Under a wrapping machine's deck, cast-iron arms swing film wheels open and shut, and bronze cams with hand levers move the arms. Each arm and each cam turns on an upright pin, the part wanted here.

- The pin stands on a flat steel plate 10 mm thick, which can be reached from below.
- Arm and cam both have a 16 mm bore and are 75.9 mm high. They must turn freely, without rising off the plate.
- Movement: the arm swings 3°, the cam 72°, by hand and at film changes only.
- Side load: up to 410 N, taken at 63 mm above the plate. With the wheels held open, a 178 N spring acts 71 mm from the arm's pivot and the cam pushes back with 234 N at 54 mm on the other side.
- The bearing surface is greased weekly, with the pin in place.
- Crumbs and sugar dust about.
- 1,200 a year.

Arm and cam have the same bore and height, so one pin serves both. It is turned from C45 bar, on a centre because it is slender.

The journal is 15.95 mm across, 0.05 mm under the bore, and 76.1 mm long. With its foot on the plate and a 22 mm head above, 0.2 mm of end play is left. Tightening the pin therefore can't clamp the arm.

One M8 screw from below holds it. The side load gives 410 × 63 = 26 N m at the foot. Below 3.4 kN of clamping the pin would tip over the foot's edge, 7.5 mm out. To keep the whole foot pressed on the plate, round the screw's 9 mm hole, takes 4 × 26 × 7.5 / (7.5² + 4.5²) = 10 kN. An M8 screw of class 8.8 gives about 16 kN at 25 N m, which is enough. The pin itself, hollowed there by the thread, sees about 70 MPa, which C45 bears easily.

With a round, smooth head, nothing would hold the pin while the screw is tightened. Of the 25 N m about 11 reach the pin through the thread, and the foot's friction holds hardly more, so the pin might turn with the screw. The head therefore has two milled flats, 19 mm across and as high as the head, for a spanner. At the flats it still reaches 1.5 mm past the edge of the 16 mm bore, and so keeps arm and cam down.

Grease enters by a nipple in an M6 thread in the head. A 4 mm hole leads down to a 3 mm cross hole, 48 mm above the plate, which opens on both sides of the journal inside the bore.

CAD program (OpenSCAD, mm):

```openscad
// Pivot pin.

$fn = 96;

COARSE = [[6, 1], [8, 1.25]];  // ISO 261
TAP_DRILL = [[6, 5], [8, 6.8]];  // ISO 2306

FIN_PLATE_Z = [678, 688];
FIN_BLOCK_TOP = 764;
FIN_BLOCK_HEIGHT = FIN_BLOCK_TOP - FIN_PLATE_Z[1];
PIVOT_BORE = 16;
PIVOT_TOP = FIN_BLOCK_HEIGHT + 5;
HEAD_FLATS = 19;  // across, for a spanner

edge = 0.5;
eps = 0.01;

// A hole along z from the face at start.
module drill(start, end, diameter) {
    translate([0, 0, start])
        mirror([0, 0, end < start ? 1 : 0])
            translate([0, 0, -eps])
                cylinder(d = diameter, h = abs(end - start) + eps);
}

// A blind thread from the face at start, its core drilled three pitches deeper.
module tap(start, end, diameter) {
    drill(start, end, diameter);
    drill(start, end + sign(end - start) * 3 * lookup(diameter, COARSE), lookup(diameter, TAP_DRILL));
}

// A turned piece along z from 0, in two steps (diameter, to z), with both ends chamfered.
module stepped(lower, upper) {
    rotate_extrude()
        polygon([
            [0, 0],
            [lower[0] / 2 - edge, 0],
            [lower[0] / 2, edge],
            [lower[0] / 2, lower[1]],
            [upper[0] / 2, lower[1]],
            [upper[0] / 2, upper[1] - edge],
            [upper[0] / 2 - edge, upper[1]],
            [0, upper[1]]
        ]);
}

module pin() {
    difference() {
        stepped([PIVOT_BORE - 0.05, FIN_BLOCK_HEIGHT + 0.1], [22, PIVOT_TOP]);
        tap(0, 13, 8);
        tap(PIVOT_TOP, PIVOT_TOP - 8, 6);  // grease nipple, and its way to the journal
        drill(PIVOT_TOP, PIVOT_TOP - 36, 4);
        translate([0, 0, PIVOT_TOP - 33])
            rotate([0, 90, 0])
                cylinder(d = 3, h = 16, center = true);
        for (turn = [0, 180])  // flats, to hold the pin while its screw is tightened
            rotate([0, 0, turn])
                translate([-11, HEAD_FLATS / 2, FIN_BLOCK_HEIGHT])
                    cube([22, 5, 10]);
    }
}

pin();
```
